- Links the front of a mower's cutting deck to a lift lever on each side; a rear pair of lugs fixes the deck's fore-and-aft position.
- Datum: the link pin's axis, level and across the machine, 78 mm above the 4 mm deck.
- The pin turns in a flanged bush: barrel 12 mm in diameter and 9 long, flange 18.
- Pin spacing on deck and frame can differ by up to 2 mm either way, as both are welded and not machined.
- A deck rib, 4 mm thick and 12 high at its end, meets the lug's inner face 26.4 mm ahead of the pin.
- If the deck jams at one lug, the lift's two actuators together can put 5,600 N on its pin, up or down.
- Vibration at 48 Hz, wet cuttings.
- The deck may be cut to place the lug.
- 1,200 a year.

The pin must be held in height but free along the machine. So the eye is a level slot: 12.2 mm high for the bush, with 4 mm between its end centres, which gives the 2 mm either way.

The lug is 8 mm S235, within the bush's 9 mm barrel. The eye has a 16 mm radius, which leaves 7.9 mm at each end of the slot. A jammed deck pulls 5,600 / (2 × 7.9 × 8) = 44 MPa through those two sides.

Below the eye the plate widens to a foot 64 mm long for the weld. The foot reaches 32 mm forward, past the rib, and its ends are 12 mm high like the rib, so the rib can be welded to it too. A 30 mm tenon drops into a slot in the deck and places the lug without a jig. It stops 0.5 mm short of the underside. Laser cutting gives the slot and outline in one go.

CAD program (CadQuery, mm):

```python
"""Slotted lug. The front pair only steadies the deck. Its bushes slide in slots, so that the welded deck and frame needn't agree in length."""

import math
import cadquery as cq

CUT_HEIGHT = 110
CUT_RANGE = (30, 120)
DECK_Z = CUT_HEIGHT + 112
DECK_T = 4
RIB_END = 12
LUG_TENON = 30
PIVOT_Y = (-238, 122)
PIVOT_Z = 265
LEVER_X = 310
LEVER_T = 8
DECK_ARM = 140
END_FLOAT = 1  # each way at every pivot and link pin, so that the welded frame, cranks and deck needn't agree in width
LINK_X = LEVER_X - LEVER_T - 1 - END_FLOAT  # the middle plane of tie rods and deck lugs
LIFT_ANGLE = math.asin((CUT_HEIGHT - sum(CUT_RANGE) / 2) / DECK_ARM)


def lever_point(pivot, y, z, x=LEVER_X):
    c, s = math.cos(LIFT_ANGLE), math.sin(LIFT_ANGLE)
    return cq.Vector(x, PIVOT_Y[pivot] + y * c + z * s, PIVOT_Z - y * s + z * c)


LUG_PINS = [lever_point(pivot, -DECK_ARM, 0, LINK_X) for pivot in (0, 1)]
hole = cq.Workplane("YZ").slot2D(4 + 12.2, 12.2).extrude(LEVER_T, both=True)
fore = -32
aft = 32

drop = LUG_PINS[0].z - DECK_Z
tenon = cq.Workplane("XY").box(LEVER_T, LUG_TENON, 2 * DECK_T - 1).translate((0, 0, -drop))
lug = (
    cq.Workplane("YZ")
    .moveTo(-16, 0)
    .lineTo(-22, -26)
    .lineTo(fore, RIB_END - drop)
    .lineTo(fore, -drop)
    .lineTo(aft, -drop)
    .lineTo(aft, RIB_END - drop)
    .lineTo(22, -26)
    .lineTo(16, 0)
    .threePointArc((0, 16), (-16, 0))
    .close()
    .extrude(LEVER_T / 2, both=True)
    .union(tenon)
    .cut(hole)
)

result = lug
```
